Shelf carriers in our carousel hang from the chain on pairs of links. Please design the link.

One end swings on a 7.92 mm chain pin through a dry bush, 10 mm outside and 5.5 mm long, with a 1 mm flange. The other end swings on a 20 mm trunnion through a bush 23 mm outside and 7 mm long, whose flange is 30 mm across and 1.5 mm thick. The two centres are 258 mm apart. A second link lies alongside on the same trunnion, and the pair repeats every 7.1 mm along the axis, bush flanges included.

A full carrier and its levelling roller together load a link with up to 1 kN, in tension or compression. The motion is slow and the air dusty, with no greasing. With 32 in each cabinet, we use 6,400 a year.

The link takes force along its length only, so a flat bar with two eyes does the job. I laser cut it from 5 mm S235, then drill the eyes and ream them to 10 H7 and 23 H7 for pressed bushes.

Compression sets the thickness. At 24 mm width and 5 mm thickness the bar buckles at about 7.8 kN, nearly eight times the load. At 3 mm it would buckle at 1.7 kN, a thin margin for hard use. The 7.1 mm spacing just holds the 7 mm trunnion bush, with 0.1 mm to spare.

The eyes are 24 and 40 mm across, and the bar tapers between them. The small eye has (24 − 10) × 5 = 70 mm² beside its hole, or 14 MPa; the large one has 85 mm². The 40 mm eye also backs the whole 30 mm bush flange. The links are zinc plated with the bores masked, so the press fits stay true.

CAD program (OpenSCAD, mm):

```openscad
// Arm.

$fn = 192;

ARM_L = 258;
ARM_T = 5;
ARM_EYES = [24, 40];
PIN_BUSH_OUTSIDE = 10;
PIVOT_BUSH_OUTSIDE = 23;
eps = 0.01;

// A bar that tapers from one round end to the other.
module eyed(length, first, second) {
    hull() {
        circle(d = first);
        translate([length, 0]) circle(d = second);
    }
}

difference() {
    linear_extrude(ARM_T) eyed(ARM_L, ARM_EYES[0], ARM_EYES[1]);
    translate([0, 0, -eps]) cylinder(d = PIN_BUSH_OUTSIDE, h = ARM_T + 2 * eps);
    translate([ARM_L, 0, -eps]) cylinder(d = PIVOT_BUSH_OUTSIDE, h = ARM_T + 2 * eps);
}
```
